The saddle of a 5 t jack is a steel dish that can turn to suit the axle. The stem centres it and stops it falling off when the jack is tipped.

Heights are from the top face of the saddle's bracket:
- the bracket's back is 10 mm thick, from 0 down to −10 mm, with a 30 mm hole;
- a bearing ring with a 30 mm hole lies from 0 to 9 mm;
- the dish is C45, 12 mm thick at its middle, from 9 to 21 mm, with a 30 mm hole. The stem is fixed to it and turns with it;
- the arm's nose swings past at −17.9 mm.

A narrow jacking point may rest on the stem alone with the full 49 kN, and must not push it out of the dish. The saddle has to come off from above for repair. Yearly need: 600.

The hard case is the narrow jacking point: all 49 kN must pass from stem to dish. I weld the two from above. The stem's crown has a 7.5 mm bevel and stands 1.5 mm proud, which leaves a groove 6 mm deep in the dish for the weld. Shear there is 49,000 / (π × 29.8 × 6) = 87 MPa. Ordinary 420 MPa wire yields in shear at about 240.

The stem is C45 like the dish, turned from bar. Both are preheated for welding and hardened together afterwards.

At 29.8 mm it turns freely in the 30 mm holes. A circlip groove starts 1 mm below the bracket's back, so the ring keeps the saddle on without clamping it, and comes off for repair. The stem ends at −16 mm, 1.9 mm clear of the arm's nose, with a 1.5 mm chamfer to lead it in.

CAD program (FreeCAD, mm):

```python
"""Stem."""

import FreeCAD as App
import Part
from FreeCAD import Vector

PLAY = 0.2
ROOM = 1
CIRCLIPS = {12: (11.5, 1, 2.1), 25: (23.9, 1.2, 3), 30: (28.6, 1.5, 3.5), 35: (33, 1.5, 3.9)}  # DIN 471: groove, thickness, width
PIN_END = 6  # beyond what a circlip holds
BRACKET_T = 10
SADDLE_T = 12
STEM_D = 30
BED_T = 9
STEM_PROUD, STEM_BEVEL = 1.5, 7.5  # the stem's crown


def circlip_groove(d, start):
    root, thickness, _ = CIRCLIPS[d]
    width = thickness + 0.1
    base = Vector(0, 0, start - width)
    return Part.makeCylinder(d / 2 + 1, width, base).cut(Part.makeCylinder(root / 2, width, base))


stem = Part.makeCylinder(
    (STEM_D - PLAY) / 2,
    BRACKET_T + PIN_END + BED_T + SADDLE_T + STEM_PROUD,
    Vector(0, 0, -BRACKET_T - PIN_END),
)
bottom_edge = min(stem.Edges, key=lambda e: e.CenterOfMass.z)
stem = stem.makeChamfer(1.5, [bottom_edge])
top_edge = max(stem.Edges, key=lambda e: e.CenterOfMass.z)
stem = stem.makeChamfer(STEM_BEVEL, [top_edge])
stem = stem.cut(circlip_groove(STEM_D, -BRACKET_T - ROOM))

result = stem
Part.show(result)
```
